Air outlet in the front wall of a trainer's body, where a patient plugs in the hose of a powered glove.

- Datum: z = 0 on the floor of a round recess in the wall, z outward. The recess is 9.8 across and 1.3 deep, with a 6.2 hole through its middle.
- The wall's flat inner side is at z = -3. A thin M6 nut, 3 high, tightens there.
- Inside, a soft hose junction with a 4.1 bore is pushed on. Its mouth is at z = -8.5 and its bore ends at z = -14.
- The plug has a nose of 3.4 x 7 with an O-ring 3.9 across, about 4.4 from its shoulder toward the tip. The shoulder stops on the socket's face.
- Air at +100 to -60 kPa; plugged in by hand several times a day.
- The face may stand at most 0.5 proud of the wall.
- 4,000 a year.

Every surface is round about one axis, so the socket is turned from acetal rod. Acetal is smooth enough for an O-ring that slides in daily, and needs no grease.

A flange of 9.5 x 1.5 mm fills the recess and stands 0.2 mm proud. Behind it an M6 thread runs to z = -8, past the nut. The stem then drops to 4.2 mm, a tight push into the junction's 4.1 mm bore, with a tapered tip to start it.

The front bore is 3.5 mm and reaches z = -6. The plug's nose ends at z = -5.5, so the shoulder seats first. The O-ring is squeezed from 3.9 to 3.5 mm. A sharp mouth would be 0.4 mm narrower than the O-ring, and would shave it as the plug goes in. So the mouth is a smooth taper, 4.3 mm across at the face and narrowing to 3.5 mm over a depth of 1.1 mm. It ends at z = 0.4, and the seated O-ring lies in the straight bore at about z = -2.9. At 100 kPa the air pushes the plug out with only 9.6 mm² x 0.1 = 1 N, so friction can hold it without a catch. A 2 mm hole carries the air on. The wall under the thread is thin, so the nut is only lightly tightened.

CAD program (CadQuery, mm):

```python
"""Glove socket."""

import math
import cadquery as cq

PORT_D = 9.5


def lean(height, degrees):
    return height * math.tan(math.radians(degrees))


def section(*points):
    """Half section (radius, height) of a round piece."""
    return cq.Workplane("XZ").polyline(points).close()


SOCKET_L = 13
SOCKET_OUTSIDE = [(1.7, -SOCKET_L), (2.1, 1 - SOCKET_L), (2.1, -8), (2.4, -8), (3, -7.4), (3, 0), (PORT_D / 2, 0), (PORT_D / 2, 1.2), (PORT_D / 2 - 0.3, 1.5)]
SOCKET_BORE = [
    (1, -SOCKET_L),
    (1, -6 - lean(3.5 / 2 - 1, 31)),
    (3.5 / 2, -6),  # takes the glove hose's plug
    (3.5 / 2, 0.4),
    (3.5 / 2 + lean(1.5 - 0.4, 20), 1.5),  # smooth taper, wider at the face than the plug's O-ring
]

socket = section((0, -SOCKET_L), *SOCKET_OUTSIDE, (0, 1.5)).revolve(360, (0, 0), (0, 1))
bore = section((0, -SOCKET_L), *SOCKET_BORE, (0, 1.5)).revolve(360, (0, 0), (0, 1))

result = socket.cut(bore)
```
